A dispenser's spout cap must not get lost, nor hang in the jet when it is off.

- Datum: the cap's upright axis, at the middle of its groove.
- Cap: groove 0.7 mm wide round a 12 mm neck, with a 13.8 mm shoulder below it and a 15.4 mm flange above. The cap should turn freely.
- Anchor: a level tube, 6 mm across, 36.6 mm above the datum; the tether's place on it is 60 mm back toward the pump.
- Motion: the cap is drawn 18 mm straight down before it is free, then swings about the anchor. The tether must not pull on it before that.
- Handled at each use; splashed with acids and solvents; steamed at 121 °C.
- Make 20,000 a year.

PP stands repeated flexing and steam, and one moulding can include both eyes. The strap is 3.6 mm wide and 0.4 mm thick, so it bends easily in the cap's plane of swing but keeps the cap from twisting sideways.

Its length follows from the motion. With the cap on, the eyes are 70 mm apart; after 18 mm of travel they are √(60² + 54.6²) = 81 mm apart. The strap measures about 82 mm along its curve, so it just reaches when the cap comes free; whether its bent ends tug before that is to be tested.

The cap's eye has a 13 mm hole. It stretches over the 13.8 mm shoulder, then turns loosely on the neck. The other eye stands upright with a 6.3 mm hole and threads onto the tube, where nothing on it stops it sliding. The strap is moulded in its resting curve, so it is not strained while the cap is on. Two slides form the upright eye.

CAD program (build123d, mm):

```python
"""Tether. Origin in the eye that holds the cap."""

from math import cos, radians, sin
from build123d import *

PLAY = 0.15  # a side, between mouldings
PORT_Z = 47  # height of the level tube's axis; STRAP_Z is that of the cap's groove, from the same base
SPOUT_X = -141
TUBE_D = 6
CAP_NECK = 12
STRAP_W, STRAP_T, STRAP_Z, EYE_D, SMALL_EYE_D, EYE_X = 3.6, 0.4, 10.4, 18, 10, -81
STRAP_RUN, STRAP_R, STRAP_RISE, STRAP_R2 = 31, 24, 65, 14


def strap_line():
    """The tether's middle line, from the cap's axis to the centre of the small eye."""
    lean = radians(STRAP_RISE)
    slant = (EYE_X - SPOUT_X - STRAP_RUN - STRAP_R * sin(lean) - STRAP_R2 * (1 - sin(lean))) / cos(lean)
    with BuildLine(Plane.XZ) as line:
        run = Line((0, 0), (STRAP_RUN, 0))
        bow = JernArc(run @ 1, run % 1, STRAP_R, STRAP_RISE)
        rise = PolarLine(bow @ 1, slant, STRAP_RISE)
        turn = JernArc(rise @ 1, rise % 1, STRAP_R2, 90 - STRAP_RISE)
        Line(turn @ 1, (EYE_X - SPOUT_X, PORT_Z - STRAP_Z))
    return line.wire()


small_eye = Plane.YZ.offset(EYE_X - SPOUT_X).shift_origin((EYE_X - SPOUT_X, 0, PORT_Z - STRAP_Z))
with BuildPart() as tether:
    with BuildSketch(Plane.YZ):
        Rectangle(STRAP_W, STRAP_T)
    sweep(path=strap_line())
    for eye, outer, inner in ((Plane.XY, EYE_D, CAP_NECK + 1), (small_eye, SMALL_EYE_D, TUBE_D + 2 * PLAY)):
        with Locations(eye):
            Cylinder(outer / 2, STRAP_T)
            Cylinder(inner / 2, 2 * STRAP_T, mode=Mode.SUBTRACT)

result = tether.part
```
